Inside a freezer door, a plastic case keeps the foam away from the key lock. The case has a service hatch in its flat back, which must be shut before the door is foamed and stay shut afterwards, so that room air from the lock doesn't get behind the door's liner. A mechanic must be able to open it by hand when the lock is changed.

The datum is the hatch's centre on the outside of the case. The hatch is 62 mm wide and 27 mm high, with corners of R4. The case's back is flat for 5 mm beside the hatch and 4.9 mm below it, then curves away. Inside, a turning screw head ends only 0.2 mm short of the outer face. Behind the case, a gasket profile leaves 3 mm free.

The foam rises only round the edge, as a plug on the fixture keeps the space behind the hatch free. The place is cool in service, but not at chamber temperature. 3,000 a year.

A moulded lid with clips would need room inside the hatch, where a screw head turns 0.2 mm below the surface. A flat self-adhesive pad needs only 0.05 mm, for a film over its glue, and a mechanic can peel it off by hand.

The pad is cut from EPDM sheet on a steel-rule die, a cheap tool for a plain outline. The rubber stays soft in the cold and follows small unevenness in the case, so the glued edge stays tight to foam and air.

It measures 70 × 35 mm and laps the hatch by 4 mm all round. That keeps the whole glued edge on the flat: below the hatch only 4.9 mm is flat, and a lap wider than that would lift where the case curves away. The corners are rounded to R4, because square ones peel more easily.

At 1 mm thick, the pad leaves 2 mm free in front of the gasket profile.

A patch of polyester film, 60 × 25 mm and 0.05 mm thick, covers the middle of the glue. A light push on the rubber takes up the 0.2 mm to the screw head, which would stick to bare glue and drag on the pad when the lock turns. With the film 0.15 mm is left, and a head that touches it slides. A glued edge 5 mm wide stays free all round: the 4 mm lap, and 1 mm inside the hatch that keeps the film off the case.

CAD program (OpenSCAD, mm):

```openscad
// Lock seal. The origin is the freezer's: x = 0 in the middle of the cabinet, y = 0 on its front face, z = 0 on the floor.
// The brief's datum, the hatch's centre on the outside of the case, lies at (-178, -21.5, 1660); z is up, and y runs away from the case.

$fn = 96;

LOCK = [-195, 1660];

CASE_BACK = -21.5;  // y of the lock case's back
HATCH = [LOCK[0] + 17, LOCK[1]];  // in its back: nut and cam come out here, once the door's liner is off
HATCH_W = 62;
HATCH_H = 27;
HATCH_LAP = 4;
HATCH_R = 4;
SEAL_T = 1;
FILM_INSET = 1;  // polyester film on the glue, inside the hatch's edge: the cam's screw head would stick to bare glue
FILM_T = 0.05;


module hatch(grow) {
    translate(HATCH)
        offset(r = HATCH_R)
            offset(delta = -HATCH_R)
                square([HATCH_W + 2 * grow, HATCH_H + 2 * grow], center = true);
}


translate([0, CASE_BACK + SEAL_T, 0])
    rotate([90, 0, 0]) {
        linear_extrude(height = SEAL_T)
            hatch(HATCH_LAP);
        linear_extrude(height = SEAL_T + FILM_T)  // the film stands into the hatch by FILM_T
            hatch(-FILM_INSET);
    }
```
